Four posts carry the camera pod of a racing quadcopter over its circuit boards. The pod comes off for repairs, so the joints are undone often.

- The post stands on a flat arm at z = 0 and carries a flat deck at z = 15 mm.
- An M3 screw enters from each end on the post's axis: 5 mm deep from below and 5.5 mm from above.
- Close to the axis are the edge of a plate that lies on the arm, at 2.7 mm, a fuse, at 2.9 mm, and a circuit board and a capacitor, at 3 mm.
- The pod weighs about 20 g. At 5.5 g of acceleration it loads the four posts with 1.1 N in all. Upside-down landings add knocks.
- The post must be held by the fingers while a screw is turned.
- Use is outdoors; 8,000 a year.

At about 0.3 N a post, the flight load decides nothing. The M3 thread and the room around it do. A diameter of 4.8 mm leaves a 0.9 mm wall outside the thread and stays 0.3 mm clear of the plate's edge, its nearest neighbour.

The post is turned from 6061-T6 bar, which is strong enough here and threads cleanly. One hole runs right through and is tapped from both ends. The two screws use 10.5 of its 15 mm, so they cannot meet.

A smooth round post would spin with its screw. Flats would need a spanner and a second machining step. A diamond knurl is rolled in the same chucking and gives the fingers a grip. It stops 0.8 mm short of each end, so that the end faces stay clean and square, and the rims have a 0.2 mm chamfer.

The part in build123d (millimetres):

```python
"""Upright. Diamond-knurled, tapped M3 from both ends."""

from build123d import *

M3 = (3, 0.5)
UPRIGHT_D, UPRIGHT_L = 4.8, 15
KNURL_TEETH, KNURL_TWIST, KNURL_MARGIN = 12, 165, 0.8
KNURL_DEPTH = 0.08
LOW = (Align.CENTER, Align.CENTER, Align.MIN)

r, knurled = UPRIGHT_D / 2, UPRIGHT_L - 2 * KNURL_MARGIN
with BuildPart() as upright:
    Cylinder(r, UPRIGHT_L, align=LOW)
    chamfer(upright.edges().filter_by(GeomType.CIRCLE), 0.2)
    Hole(M3[0] / 2)
    with BuildSketch(mode=Mode.PRIVATE) as groove:
        Polygon((r - KNURL_DEPTH, 0), (r + KNURL_DEPTH, -0.25), (r + KNURL_DEPTH, 0.25), align=None)
    for hand in (1, -1):
        with Locations((0, 0, KNURL_MARGIN)), PolarLocations(0, KNURL_TEETH, hand * 90 / KNURL_TEETH):
            add(Solid.extrude_linear_with_rotation(groove.face(), (0, 0, 0), (0, 0, knurled), hand * KNURL_TWIST), mode=Mode.SUBTRACT)

result = upright.part
```
